Please close the open top of a cable box on a robot's turntable. The datum is the turning axis, x forward. Seen from above, the box's rim is an arc of radius 168 mm behind x = −120. Two straight ends run from (−120, ±118) to (−82, ±30), and a straight front edge joins them at x = −82. There are M4 threads in the rim at (−123, ±106) and (−159, ±36). Four motor leads, 6 and 8 mm thick, come up through the lid at (−111, −16). They wear a slit rubber grommet that needs a 28 mm hole in 2 mm sheet. Their plugs are already on and are too big for that hole. A fitter must be able to take the lid off without unplugging anything. It carries no load but a hand. Oil and steel dust settle on it. 300 a year.

A flat lid is enough, because the box brings the height. It is laser cut from 2 mm S235, the thickness that the grommet grips, and painted against the oil. Its outline follows the rim, with 4 mm corners, so nothing sticks out to catch a sleeve.

The plugs decide the one unusual feature. A 10 mm slot runs from the 28 mm grommet hole to the front edge, 15 mm away. The 8 mm leads slip in sideways, the slit grommet closes round them, and the lid comes off again with every plug in place.

Four 4.5 mm holes match the M4 threads. Everything is cut in one pass, with no bends or second set-up.

CAD program (CadQuery, mm):

```python
"""Cable lid."""

import math
import cadquery as cq

CLEAR = {3: 3.4, 4: 4.5, 5: 5.5, 6: 6.6, 8: 9, 10: 11, 16: 18}
BOX_R = 168
BOX_CORNER = -120
BOX_FRONT = (-82, 30)
LID_T = 2
LID_SPOTS = [(-123, 106), (-123, -106), (-159, 36), (-159, -36)]
GROMMET_D = 28
GROMMET_SPOT = (-111, -16)
LID_SLOT = 10


def box_plan():
    """The cable box seen from above: a segment of the disc with two slanting ends."""
    side = math.sqrt(BOX_R ** 2 - BOX_CORNER ** 2)
    return (
        cq.Workplane("XY")
        .moveTo(BOX_CORNER, side)
        .threePointArc((-BOX_R, 0), (BOX_CORNER, -side))
        .lineTo(BOX_FRONT[0], -BOX_FRONT[1])
        .lineTo(*BOX_FRONT)
        .close()
    )


lid = (
    box_plan()
    .extrude(LID_T)
    .edges("|Z")
    .fillet(4)
    .faces(">Z")
    .workplane(origin=(0, 0, 0))
    .pushPoints(LID_SPOTS)
    .hole(CLEAR[4])
    .pushPoints([GROMMET_SPOT])
    .hole(GROMMET_D)
    .center(*GROMMET_SPOT)
    .rect(BOX_R, LID_SLOT, centered=(False, True))
    .cutThruAll()
)

result = lid
```
